Two 25 × 37 × 7 mm ball bearings carry a slowly turning hollow spindle, and a lock nut clamps their inner rings with 2 kN. This part keeps those inner rings apart on the 25 mm journal, so that the clamping force does not pass through the balls. A fixed ring, 16 mm long and 34 mm in bore, already separates the outer rings; the inner rings' faces reach out to 28.8 mm diameter. The place is dry and shielded, and ten pieces are needed a year.

The length matters most: it must equal that of the fixed outer ring, 16 mm. If this spacer were shorter, the nut would load the balls; if longer, the clamped outer rings would load them the other way. I turn it from aluminium 6061-T6 and face it in one lot with the outer ring, so both come out at one length.

The bore is 25.1 mm, which slides over the journal without locating on it. The outside is 28.5 mm. That covers nearly the whole face of the inner rings and leaves 2.75 mm to the fixed ring all round.

The section is 143 mm², so 2 kN gives 14 MPa. The spacer shortens by about 3 µm under that force, which is why aluminium is stiff enough. A plain sleeve does the job, with no further features.

The model, in build123d:

```python
"""Inner spacer."""

from build123d import *

B6805 = (25, 37, 7)
NECK_D = 28.5
HOUSING_LIP = 34
BEARING_LOW = 38
BEARING_HIGH = 61
UP = (Align.CENTER, Align.CENTER, Align.MIN)
SLIP = 0.1
BEARING_SPACER = (HOUSING_LIP, B6805[1] - SLIP, BEARING_HIGH - BEARING_LOW - B6805[2])
INNER_SPACER = (B6805[0] + SLIP, NECK_D, BEARING_SPACER[2])  # takes the lock nut's force past the balls


def sleeve(bore, outside, length):
    with BuildPart() as ring:
        Cylinder(outside / 2, length, align=UP)
        Hole(bore / 2)
    return ring.part


result = sleeve(*INNER_SPACER)
```
